- A robot's floor pan hangs below its frame on six of these, and the deck above is held down at the same points.
- Heights from the pan's upper face: frame tube, 40 mm square with 2 mm walls, from 120 to 160 mm; deck's underside at 160 mm.
- The hanger stands on the tube's centreline and may pass through it.
- Pan and deck are both 3 mm sheet, each fixed by an M8 × 16 screw on the hanger's axis, from below and from above.
- Pan with battery and electrical gear: about 30 kg. A hard stop at 10 m/s² pushes it sideways with 300 N, shared by the six.
- The pan is taken down for service.
- 900 a year; dry indoor use.

Since pan and deck are screwed on the same axis, one bar can serve both. I run a 16 mm round S235 bar right through the tube, 160 mm long, so its ends are the seats for pan and deck. Welded at the tube's upper and lower walls, it is held at two levels rather than by one thin wall. The upper weld must be ground flush with the tube, or its bead would hold the deck off its seat.

Below the tube it is a 120 mm cantilever. 50 N × 120 mm = 6 N m on a 402 mm³ section gives 15 MPa. The diameter comes from the thread: M8 leaves 4 mm of steel around it.

Each end is tapped 18 mm deep. The screws enter 13 mm, so they clamp before they bottom. Bright bar needs no turning, only sawing to length and tapping.

The part in CadQuery (millimetres):

```python
"""Pan hanger. Passes through a rail: the floor pan hangs under it and the deck is screwed onto it."""

import cadquery as cq

PITCH = {3: 0.5, 4: 0.7, 5: 0.8, 6: 1, 8: 1.25, 10: 1.5}
FRAME_TOP = 197
PAN_Z = 37
HANGER_D = 16


def tapped(body, face, d, depth):
    """A blind tapped hole in the middle of the given end face."""
    body = body.faces(face).workplane(origin=(0, 0, 0)).hole(d, depth)
    return (
        body.faces(face)
        .workplane(origin=(0, 0, 0))
        .hole(round(d - PITCH[d], 1), depth + 3 * PITCH[d])
    )


HANGER_L, END_THREAD = FRAME_TOP - PAN_Z, 18

hanger = cq.Workplane("XY").circle(HANGER_D / 2).extrude(HANGER_L)
for end in ("<Z", ">Z"):
    hanger = tapped(hanger, end, 8, END_THREAD)

result = hanger
```
